Hides the wall fixing of a chrome towel holder; carries no towel load. Measured from the wall and the stem's axis:

- Plate to be hidden: a 50 mm square with R12 corners, standing on one corner, 6.5 mm thick. A groove in its rim, 1.6 mm deep and centred 4 mm out, holds an O-ring whose stretched cord is 2.3 mm thick. The ring is there to hold this part.
- Screw heads: 10 mm across, 17.5 mm from the axis, up to 8.5 mm out.
- Stem: 18 mm round. Its set screws, 11.5 mm out, must be reachable with this part pushed along the stem against a hub that begins 42 mm out.
- It goes on and off by hand, with its sides level.
- Room: 90 x 90 mm on the wall, 25 mm deep.
- Bright chrome, wet, wiped with cleaners. 20,000 a year.

Because the cover must grip a ring, follow a plate and look like one smooth cushion, I cast it in zinc with an even 2 mm wall, then polish and chrome it. It is 79 mm square and 15 mm deep, so against the hub it stands 27 mm from the wall and bares the set screws.

Inside, a 1.5 mm collar follows the plate's outline with 0.15 mm of play, which keeps the sides level. A 20° lead-in guides it over the O-ring. Behind the throat the seat widens by 8°, so the ring, still squeezed 13%, draws the cover to the wall. That seat is an undercut, so it is milled after casting.

Four ribs inside the collar end 0.3 mm short of the plate, so the cover's rim meets the wall first. The 18.5 mm hole clears the stem by 0.25 mm all round.

The model, in FreeCAD:

```python
"""Cover."""

import FreeCAD as App
import Part
from FreeCAD import Vector
from math import pi, radians, sqrt, tan

LEAD_ANGLE = 20  # lead-in for the O-ring
COVER, COVER_H = 79, 15
COVER_SIDE_R, COVER_CORNER_R, COVER_EDGE_R = 300, 13, 0.8
COVER_CROWN_R = 1000
COVER_LEAN = 3  # degrees
COVER_HOLE, COVER_HOLE_R = 18.5, 0.4
COVER_WALL = 2
COLLAR_WALL, COLLAR_PLAY, COLLAR_Z, COLLAR_FLARE = 1.5, 0.15, 0.5, 0.7  # collar round the wall plate
SEAT_LEAN, RING_SQUEEZE = 8, 0.3  # the O-ring's seat widens inward, so that the ring snaps in and draws the cover to the wall
RIB_T, RIB_L, RIB_GAP, ROOT_R = 1.6, 5, 0.3, 0.5  # ribs inside the collar, clear of the plate when the rim is on the wall
DRAFT = 1.5  # degrees, on hidden cast faces
SLOPE = tan(radians(DRAFT))
PLATE_AF, PLATE_R, PLATE_T = 50, 12, 6.5  # a square that stands on a corner; its flats keep the cover square
GROOVE_DEPTH, GROOVE_W, GROOVE_Z = 1.6, 3, 4
RING_BORE, RING_FREE_CORD = 45, 2.5  # O-ring 45 x 2.5
RING_CORD = RING_FREE_CORD * sqrt(pi * (RING_BORE + RING_FREE_CORD) / (4 * (PLATE_AF - 2 * PLATE_R) + 2 * pi * (PLATE_R - GROOVE_DEPTH + RING_FREE_CORD / 2)))  # as stretched
SEAT_END = GROOVE_Z + GROOVE_W / 2
SEAT_GAP = RING_CORD - GROOVE_DEPTH - RING_SQUEEZE + GROOVE_W / 2 * tan(radians(SEAT_LEAN))  # plate's rim to the cover's seat, at its inner end


def cushion(inset, z):
    """The cover's outline: a square with bowed sides and round corners."""
    side_centre = COVER_SIDE_R - COVER / 2
    reach = COVER_SIDE_R - COVER_CORNER_R  # from a side's centre to a corner's centre
    corner = (sqrt(2 * reach**2 - side_centre**2) - side_centre) / 2  # x and y of a corner's centre
    r = COVER_CORNER_R - inset
    x = corner + r * (corner + side_centre) / reach  # where side and corner meet
    y = corner + r * corner / reach
    mid = COVER / 2 - inset
    tip = corner + r / sqrt(2)
    points = [
        Vector(px, py, z)
        for px, py in (
            (x, -y),
            (mid, 0), (x, y),
            (tip, tip), (y, x),
            (0, mid), (-y, x),
            (-tip, tip), (-x, y),
            (-mid, 0), (-x, -y),
            (-tip, -tip), (-y, -x),
            (0, -mid), (y, -x),
            (tip, -tip), (x, -y),
        )
    ]
    return Part.Wire([Part.Arc(*points[i:i + 3]).toShape() for i in range(0, 16, 2)])


def crowned_block(inset):
    """The cover's outer form, or its hollow."""
    height = COVER_H + 1
    top_inset = inset + height * tan(radians(COVER_LEAN))
    block = Part.makeLoft([cushion(inset, 0), cushion(top_inset, height)], True, True)
    crown = Part.makeSphere(COVER_CROWN_R - inset)
    crown.rotate(Vector(0, 0, 0), Vector(1, 0, 0), 90)  # keeps the poles off the cover
    crown.translate(Vector(0, 0, COVER_H - COVER_CROWN_R))
    block = block.common(crown)
    top = [face for face in block.Faces if isinstance(face.Surface, Part.Sphere)][0]
    return block.makeFillet(COVER_EDGE_R, top.Edges)


def plate_outline(z, grow=0):
    """The wall plate's outline at height z, grown all round."""
    r = PLATE_R + grow
    corner = (PLATE_AF / 2 - PLATE_R) * sqrt(2)  # from the middle to a corner's centre
    x, y = corner + r / sqrt(2), r / sqrt(2)  # where flat and corner meet
    tip = corner + r
    corners = [
        [Vector(px, py, z) for px, py in points]
        for points in (
            ((x, -y), (tip, 0), (x, y)),
            ((y, x), (0, tip), (-y, x)),
            ((-x, y), (-tip, 0), (-x, -y)),
            ((-y, -x), (0, -tip), (y, -x)),
        )
    ]
    edges = []
    for i, points in enumerate(corners):
        edges.append(Part.Arc(*points).toShape())
        edges.append(Part.LineSegment(points[2], corners[(i + 1) % 4][0]).toShape())
    return Part.Wire(edges)


def plate_block(z, grow, height, taper):
    """A block on the plate's outline at z; it narrows towards its other end."""
    end_grow = grow - abs(height) * tan(radians(taper))
    return Part.makeLoft([plate_outline(z, grow), plate_outline(z + height, end_grow)], True, True)


def rib_outline(z, inset=0):
    """A rib's section at height z."""
    x = PLATE_AF / 2 + COLLAR_WALL - RIB_L / 2
    dx, dy = RIB_L / 2 - inset, RIB_T / 2 - inset
    return Part.makePolygon([
        Vector(x - dx, -dy, z),
        Vector(x + dx, -dy, z),
        Vector(x + dx, dy, z),
        Vector(x - dx, dy, z),
        Vector(x - dx, -dy, z),
    ])


def make_cover_casting():
    """The cover as cast: the O-ring's seat is not yet cut."""
    mouth, depth = COLLAR_PLAY + (PLATE_T - COLLAR_Z) * SLOPE, COVER_H - COLLAR_Z
    collar = plate_block(COVER_H, mouth + COLLAR_WALL + depth * SLOPE, -depth, DRAFT)
    collar = collar.cut(plate_block(COLLAR_Z, mouth, depth, DRAFT))
    collar = collar.cut(plate_block(COLLAR_Z, COLLAR_PLAY + COLLAR_FLARE, PLATE_T, LEAD_ANGLE))

    rib_h = COVER_H - PLATE_T - RIB_GAP
    rib = Part.makeLoft([rib_outline(COVER_H), rib_outline(COVER_H - rib_h, rib_h * SLOPE)], True, True)
    for angle in (45, 135, 225, 315):
        turned = rib.copy()
        turned.rotate(Vector(0, 0, 0), Vector(0, 0, 1), angle)
        collar = collar.fuse(turned)

    hollow = crowned_block(COVER_WALL).cut(collar)
    ceilings = [face for face in hollow.Faces if isinstance(face.Surface, Part.Sphere)]
    inner, outer = sorted(ceilings, key=lambda face: face.BoundBox.XLength)
    outer_hole = min(outer.Wires, key=lambda wire: wire.BoundBox.XLength)
    hollow = hollow.makeFillet(ROOT_R, inner.Edges + outer_hole.Edges)

    casting = crowned_block(0).cut(hollow).cut(Part.makeCylinder(COVER_HOLE / 2, COVER_H))
    hole_rim = [edge for edge in casting.Edges if edge.BoundBox.ZMin > COVER_H - 0.1]
    return casting.makeFillet(COVER_HOLE_R, hole_rim)


seat = plate_block(SEAT_END, SEAT_GAP, -SEAT_END, SEAT_LEAN)

result = make_cover_casting().cut(seat)
Part.show(result)
```
